We need the floor of a microscope's hollow cast stand; it also carries the electrics. Datum: optical axis (x back, y sideways) and bench (z).

- Stand: bosses end at z = 7, M3 threads at (-47, ±26), (-30, ±26), (168, ±80.5), (178.5, ±82.5). The first and last pairs also hold 5 mm high feet.
- Room: x = -58 to 190; half-width 32 at x = -55, 39 at 60, 40 at 149, then 75 at 150, 85 at 164 and 91.5 at 188.
- Snap-in C14 inlet: cut-out 27.5 wide, 31.7 high, centre z = 56, facing back at x = 183. A plug pushes 60 N at z = 71.
- M3 from below: lamp heat sink (±16, 0), about 2 W; supply (105.5, 0), (144.5, 0).
- Board standoffs, 4.2 mm holes: x = 156 and 180, y = -36 and -70. Earth stud, 4 mm: (168, 48).
- Drip shield: M3 screws from above at (85, ±22); its water runs off at x = 81, over a width of 56 mm.
- Air leaves by stand vents at x = 39 to 53.

3,000 yearly.

One sheet can be floor, inlet panel, heat spreader and earth path, so I use 2 mm galvanised steel, cut by laser with a single bend.

The tongue at the back turns up into a flange 56 mm wide and reaches z = 79. The plug's push bends it most at its foot: 60 x (71 - 6) / (56 x 2² / 6) = 105 MPa, which mild steel bears. Notches 2 mm wide beside the tongue keep the bend from tearing into the plate.

The outline follows the stand's walls: narrow under the base, then wide between the rear legs, where board, earth stud and rear feet sit. Its corners at (164, ±84) leave about 1 mm to the wall near x = 166; at ±85 only 0.2 mm would be left, too little beside a painted casting. The heat sink lies flat on the steel, which spreads the lamp's 2 W. Slots of 36 x 3 mm at x = 34, 42 and 50 let air in below the stand's vents, and another lies ahead of the sink. A fifth, at x = 76, drains what the drip shield sheds. It is 60 mm long, because the water comes off 56 mm wide: a slot of 36 mm would miss 10 mm at each end, which could spread back to the mains supply. The shield's M3 threads are cut straight into the sheet, which gives four turns, enough for a part that carries no load.

The part in FreeCAD (millimetres):

```python
"""Bottom plate."""

import math
import FreeCAD as App
import Part
from FreeCAD import Vector

UP = Vector(0, 0, 1)
SIDES = (1, -1)
CLEAR = {2: 2.4, 2.5: 2.9, 3: 3.4, 4: 4.5, 5: 5.5}


def both(half):
    """A closed outline from the half with a positive second coordinate."""
    return [*half, *((u, -v, *r) for u, v, *r in reversed(half))]


def outline(points):
    """A face through corners (u, v) or (u, v, radius)."""
    corners = [Vector(p[0], p[1], 0) for p in points]
    bends = []
    for i, (u, v, *radius) in enumerate(points):
        corner = corners[i]
        if not radius:
            bends.append((corner,))
            continue
        back = (corners[i - 1] - corner).normalize()
        ahead = (corners[(i + 1) % len(corners)] - corner).normalize()
        half = back.getAngle(ahead) / 2
        reach = radius[0] / math.tan(half)
        middle = corner + (back + ahead).normalize() * (radius[0] / math.sin(half) - radius[0])
        bends.append((corner + back * reach, middle, corner + ahead * reach))
    edges = []
    for i, bend in enumerate(bends):
        edges.append(Part.LineSegment(bends[i - 1][-1], bend[0]).toShape())
        if len(bend) == 3:
            edges.append(Part.Arc(*bend).toShape())
    return Part.Face(Part.Wire(edges))


def passing(places, m):
    """Clearance holes (x, y, diameter) for M screws."""
    return [(x, y, CLEAR[m]) for x, y in places]


FLOOR = 7
SHEET = 2
FEET = [(x, s * y) for x, y in ((-47, 26), (178.5, 82.5)) for s in SIDES]
FOOT_HOLES = passing(FEET, 3)
BASE_HOLES = passing([(x, s * y) for x, y in ((-30, 26), (168, 80.5)) for s in SIDES], 3)
INLET_Z = 56
INLET_HOLE = (27.5, 31.7)
INLET_X = 183
FLANGE_Y, FLANGE_TOP = 28, 79
PLATE_EDGE = [(-55, 31, 5), (-15, 33), (60, 37.5), (149, 38.5, 3), (150, 74, 8), (164, 84, 8), (188, 91, 3), (188, FLANGE_Y + 2)]
SUPPLY_X = 125
BOARD_AT = (168, -53)
BOARD_HOLES = [(12, 17), (-12, -17), (12, -17), (-12, 17)]
EARTH_AT = (168, 48)
SUPPLY_HOLES = passing([(SUPPLY_X + s * 19.5, 0) for s in SIDES], 3)
SINK_HOLES = passing([(s * 16, 0) for s in SIDES], 3)
STANDOFFS = [(BOARD_AT[0] + x, BOARD_AT[1] + y) for x, y in BOARD_HOLES]
PLATE_HOLES = [*FOOT_HOLES, *BASE_HOLES, *SUPPLY_HOLES, *SINK_HOLES, *((*p, 4.2) for p in STANDOFFS), (*EARTH_AT, 4)]
PLATE_VENTS, PLATE_VENT = (-36, 34, 42, 50), (36, 3)
DRAIN_X, DRAIN_L = 76, 60  # drains what the drip shield sheds, over a width of 56
SHIELD_FOOT = 81
SHIELD_THREADS = [(SHIELD_FOOT + 4, s * 22, 3) for s in SIDES]


def vent(x, length=PLATE_VENT[0]):
    """A slot across the plate, as a solid to cut."""
    width = PLATE_VENT[1]
    r = width / 2
    y, z = length / 2 - r, FLOOR - SHEET - 1
    a, b = Vector(x + r, -y, z), Vector(x + r, y, z)
    c, d = Vector(x - r, y, z), Vector(x - r, -y, z)
    wire = Part.Wire([
        Part.LineSegment(a, b).toShape(),
        Part.Arc(b, Vector(x, y + r, z), c).toShape(),
        Part.LineSegment(c, d).toShape(),
        Part.Arc(d, Vector(x, -y - r, z), a).toShape(),
    ])
    return Part.Face(wire).extrude(UP * (SHEET + 2))


# The plate, with the tongue for the inlet's flange running flat to end
end = INLET_X - 2 * SHEET
face = outline(both([*PLATE_EDGE, (INLET_X - 5, FLANGE_Y + 2), (INLET_X - 5, FLANGE_Y), (end, FLANGE_Y)]))
plate = face.translated(Vector(0, 0, FLOOR - SHEET)).extrude(UP * SHEET)

# The inlet's flange, bent up from the tongue
start, inner = INLET_X - 2 * SHEET - 1, INLET_X - SHEET
section = outline([(start, FLOOR - SHEET), (INLET_X, FLOOR - SHEET, 2 * SHEET), (INLET_X, FLANGE_TOP), (inner, FLANGE_TOP), (inner, FLOOR, SHEET), (start, FLOOR)])
section.rotate(Vector(0, 0, 0), Vector(1, 0, 0), 90)
section.translate(Vector(0, -FLANGE_Y, 0))
flange = section.extrude(Vector(0, 2 * FLANGE_Y, 0))
plate = plate.fuse(flange).removeSplitter()

# Holes, vents and the inlet's opening
tools = [Part.makeCylinder(d / 2, SHEET + 2, Vector(x, y, FLOOR - SHEET - 1)) for x, y, d in PLATE_HOLES + SHIELD_THREADS]
tools += [*(vent(x) for x in PLATE_VENTS), vent(DRAIN_X, DRAIN_L)]
width, height = INLET_HOLE
tools.append(Part.makeBox(SHEET + 2, width, height, Vector(inner - 1, -width / 2, INLET_Z - height / 2)))
plate = plate.cut(tools).removeSplitter()

result = plate
Part.show(result)
```
